We need the fixed half of a ball thrust bearing for a hand-tightened chuck, 4,000 a year. Take the body's thrust shoulder as datum and measure forward.

The race lies on that shoulder, around a 22.0 mm register 1.3 mm long. Three 5.5 mm jaw bores break into the shoulder out to 11.8 mm radius, so support is missing there. The jaws slide through these gaps as the chuck opens, their threaded backs reaching 11.04 mm radius at the shoulder and 0.25 mm less for each millimetre forward. The shoulder's flat ends at 13.15 mm radius.

Thirty-six loose 2 mm balls run on a 23.6 mm circle, their centres 2.3 mm forward. The nut presses them rearward and outward, 20° from the axis, with up to 4,300 N in all. A sleeve turns around the race, its bore 26 mm from 0.8 mm forward and 27 mm behind that.

Movement is slow and by hand. The bearing is greased but not sealed.

Each ball carries 4,300 / 36 / cos 20° = 127 N on a very small contact, so the race is 100Cr6, turned from tube, hardened to about 60 HRC and ground on track and back.

The track has a 1.06 mm radius, slightly larger than the ball, to spread the contact without binding. It runs from its floor 50° up the outer side, which covers the 20° load direction. The inner side stays flat, as no load comes there.

Under the floor the ring is 1.3 mm thick, which bridges the three gaps in the shoulder. The bore is 22.2 mm, an easy fit on the register, with a 0.3 mm chamfer at the back to clear the corner. The jaws' threads pass 0.14 mm inside it. The outside is 25.6 mm, which leaves 0.2 mm all round inside the turning sleeve.

The model, in FreeCAD:

```python
"""Race. z runs rearward from the chuck's nose face; the body's thrust shoulder is at z = 26.3."""

import math

import FreeCAD as App
import Part
from FreeCAD import Vector

EDGE = 0.3
BALL_D = 2
BALL_CIRCLE = 23.6
BALL_AT = 24
TRACK_R, TRACK_ARC, CONTACT_ANGLE = 1.06, 50, 70
RACE_BORE, RACE_D, RACE_BACK = 22.2, 25.6, 26.3


def track(side):
    """Points on the ball track of the nut (-1) or the race (1), from its floor to its lip."""
    offset = side * (TRACK_R - BALL_D / 2)
    x = BALL_CIRCLE / 2 - offset * math.cos(math.radians(CONTACT_ANGLE))
    z = BALL_AT - offset * math.sin(math.radians(CONTACT_ANGLE))
    return [
        Vector(x + side * TRACK_R * math.sin(math.radians(a)), 0, z + side * TRACK_R * math.cos(math.radians(a)))
        for a in range(0, TRACK_ARC + 1, 10)
    ]


floor, _, middle, *_, lip = track(1)

outline = Part.makePolygon([
    floor,
    Vector(RACE_BORE / 2, 0, floor.z),
    Vector(RACE_BORE / 2, 0, RACE_BACK - EDGE),
    Vector(RACE_BORE / 2 + EDGE, 0, RACE_BACK),
    Vector(RACE_D / 2, 0, RACE_BACK),
    Vector(RACE_D / 2, 0, lip.z),
    lip,
])
groove = Part.Arc(lip, middle, floor).toShape()
profile = Part.Face(Part.Wire(outline.Edges + [groove]))
race = profile.revolve(Vector(0, 0, 0), Vector(0, 0, 1), 360)

result = race
Part.show(result)
```
